Between a surgical cart's mast and its swinging boom lies a large bearing. A cover is wanted that hides it and turns with the boom, ±90°.

Datum: mast axis, heights from the floor at one lift position.
- Turning ring: ø210, underside at z = 1,550; four M5 threads, opening downward, on a 187 mm circle at 45°. A ø210 tube goes on up from it.
- Boom: underside at z = 1,824.5, turns with the cover.
- Mast: its top plate, 180 mm square, ends at z = 1,497. A ø134 spindle rises from it to the bearing. Both stand still, and are bolted to the bearing only after the cover is on.
- Loads: own weight and a casual push.
- No sharp edges; wiped with disinfectant.
- The yearly number is 40.

The cover is a cup 325 mm deep and about 265 across. Vacuum forming would stretch the sheet thin at that depth, and an injection tool is too dear for 40 a year. Rotational moulding in HDPE gives a seamless hollow body from a simple mould, white right through. It is moulded shut; then the lid is faced off and the floor routed open.

The wall is 3 mm. The side widens from 260 to 266 mm toward the top, which helps it out of the mould, and a 40 mm radius leads into a cone, which runs in to a flat floor 216 mm across. A 140 mm mouth leaves 3 mm round the fixed spindle. The floor runs 2 mm above the mast's plate, and the rim ends 0.5 mm under the boom.

The threads lie 51 mm above the floor. Four tapered wells, 13 mm wide at the top, carry the wall up to within 0.2 mm of the ring, so short M5 screws hold it from below.

The wells set the floor's width. They reach 101 mm from the axis, so they would run 3 mm past a floor 196 mm across and cut into the cone, and there the edge of their mouths would come to about 35°. At 216 mm they open in the flat. The mould rounds their mouths and the floor's outer corner by 2 mm; the routed mouth and the faced rim are broken by 0.5 mm.

The model, in CadQuery:

```python
"""Neck cover."""

from math import cos, radians, sin
import cadquery as cq


def polar(r, angle):
    return r * cos(radians(angle)), r * sin(radians(angle))


def ring(d, count, z, start=0):
    return [(*polar(d / 2, start + 360 * k / count), z) for k in range(count)]


CLEARANCE = 5.5
COVER_WALL = 3
SLEW_Z, NECK_D, NECK_Z, NECK_MOUTH = (1550, 1575), 265, (1499, 1824), 140
BOLT_LENGTH = 12
BOLT_SEATS = ring(187, 4, SLEW_Z[0] - COVER_WALL - 0.2, 45)


def turned(profile):
    """Revolves a profile of (diameter, z) or (diameter, z, corner radius) about z."""
    points = [(p[0] / 2, p[1]) for p in profile]
    sketch = cq.Sketch().polygon(points + points[:1])
    for d, z, radius in [p for p in profile if len(p) > 2]:
        corner = cq.selectors.NearestToPointSelector((d / 2, z, 0))
        sketch = sketch.vertices(corner).fillet(radius).reset()
    return cq.Workplane("XZ").placeSketch(sketch).revolve(360, (0, 0, 0), (0, 1, 0))


def neck_solid(wall):
    z0, z1 = NECK_Z
    # The floor is wide enough for the wells to open in its flat, clear of the cone
    solid = turned([(0, z0 + wall), (216 - wall, z0 + wall), (NECK_D - 5 - 2 * wall, z0 + 32 + wall / 3, 40 - wall), (NECK_D + 1 - 2 * wall, z1), (0, z1)])
    well = turned([(0, wall), (13 + 2 * wall, wall, 0.5 + wall), (15 + 2 * wall, -50), (0, -50)])
    for seat in BOLT_SEATS:  # wells for the screws
        solid = solid.cut(well.translate(seat))
    # The mould rounds the floor's corner and the wells' mouths; inside, the melt rounds the crooks
    return solid.faces("<Z").edges("%CIRCLE").fillet(1 if wall else 2)


mouth = cq.Workplane("XY", origin=(0, 0, NECK_Z[0])).circle(NECK_MOUTH / 2).extrude(COVER_WALL)
bolt_holes = cq.Workplane("XY").pushPoints(BOLT_SEATS).circle(CLEARANCE / 2).extrude(BOLT_LENGTH)

cover = neck_solid(0).cut(neck_solid(COVER_WALL)).cut(mouth).cut(bolt_holes)

# The routed mouth and the faced rim are broken
result = (
    cover.edges("%CIRCLE")
    .filter(lambda e: abs(e.radius() - NECK_MOUTH / 2) < 0.01 or e.Center().z > NECK_Z[1] - 0.01)
    .chamfer(0.5)
)
```
